Along the outer wall of an outdoor substation module, this beam joins two corner posts that stand 6940 mm apart and carries the roof's low edge; wall posts 140 mm deep support it from below, but leave it free from 460 to 3470 mm from mid-length. Measured from mid-length and from its underside, six rafters meet its inner face at ±480, ±1440 and ±2560 mm from 118 mm up, a ceiling ledge lies on that face with its top 8 mm up, the roof meets its outer edge 180 mm up, and M20 bolts for transport brackets enter its outer face at ±1680 and ±1870 mm, 65 mm up. A 6 t crane lift pulls with 14.7 kN on each of two pads, 110 mm wide, on its top at ±2000 mm, snow adds 2 N/mm in service, and 80 are needed a year.

Lifting loads this beam harder than snow does. One pad pulls within the free 3010 mm, 1540 mm from one end: 14,700 x 1540 x 1470 / 3010 = 11.1 kN·m. Snow gives 2 x 3010² / 8 = 2.3 kN·m.

A hollow section 140 wide, 180 high and 4 mm thick has a section modulus of about 130,000 mm³, so the lift causes 85 MPa against the 235 MPa yield of S235. It is stock material, sawn square to 6940 mm, and its flat faces take posts, rafters, ledge and pads without fitted ends.

A 4 mm wall holds less than two turns of an M20 thread. The four holes are therefore 22 mm clearance holes, and the bolts find their thread in a bar slid into the beam and welded behind them. The holes pass the outer wall only, 25 mm below mid-height, where bending stress is low.

The bolt holes alone would leave no way to weld that bar: the nearest is 1600 mm from an open end, and a weld in them would spoil the threads. The outer wall therefore has two more holes, 14 mm wide, at ±1775 mm from mid-length and 65 mm up, each midway between two bolts. Bolts draw the bar against the wall, and it is plug-welded through these two holes and the welds ground flush.

The model, in CadQuery:

```python
"""Eave beam. The origin is at mid-length in the middle of the section, 90 above the underside; +x points out of the building."""

import cadquery as cq

LENGTH = 7300
EAVE = 2995
WALL = 4  # of the frame's hollow sections
RAIL, BEAM = 140, 180  # the two sides of the frame's sections
SOFFIT = EAVE - BEAM
Y_END = LENGTH / 2 - BEAM
LASH_Y = [-1870, -1680, 1680, 1870]
LASH_Z = [38, 2880]
LASH_HOLE = 22
PLUG_Y, PLUG_HOLE = [-1775, 1775], 14  # for the plug welds that hold the bolts' bar


def bar(w, h, r):
    return cq.Workplane("XZ").rect(w, h).extrude(Y_END, both=True).edges("|Y").fillet(r)


lash_holes = (
    cq.Workplane("YZ")
    .pushPoints([(y, LASH_Z[1] - SOFFIT - BEAM / 2) for y in LASH_Y])
    .circle(LASH_HOLE / 2)
    .extrude(RAIL)
)

plug_holes = (
    cq.Workplane("YZ")
    .pushPoints([(y, LASH_Z[1] - SOFFIT - BEAM / 2) for y in PLUG_Y])
    .circle(PLUG_HOLE / 2)
    .extrude(RAIL)
)

result = (
    bar(RAIL, BEAM, 2 * WALL)
    .cut(bar(RAIL - 2 * WALL, BEAM - 2 * WALL, WALL))
    .cut(lash_holes)
    .cut(plug_holes)
)
```
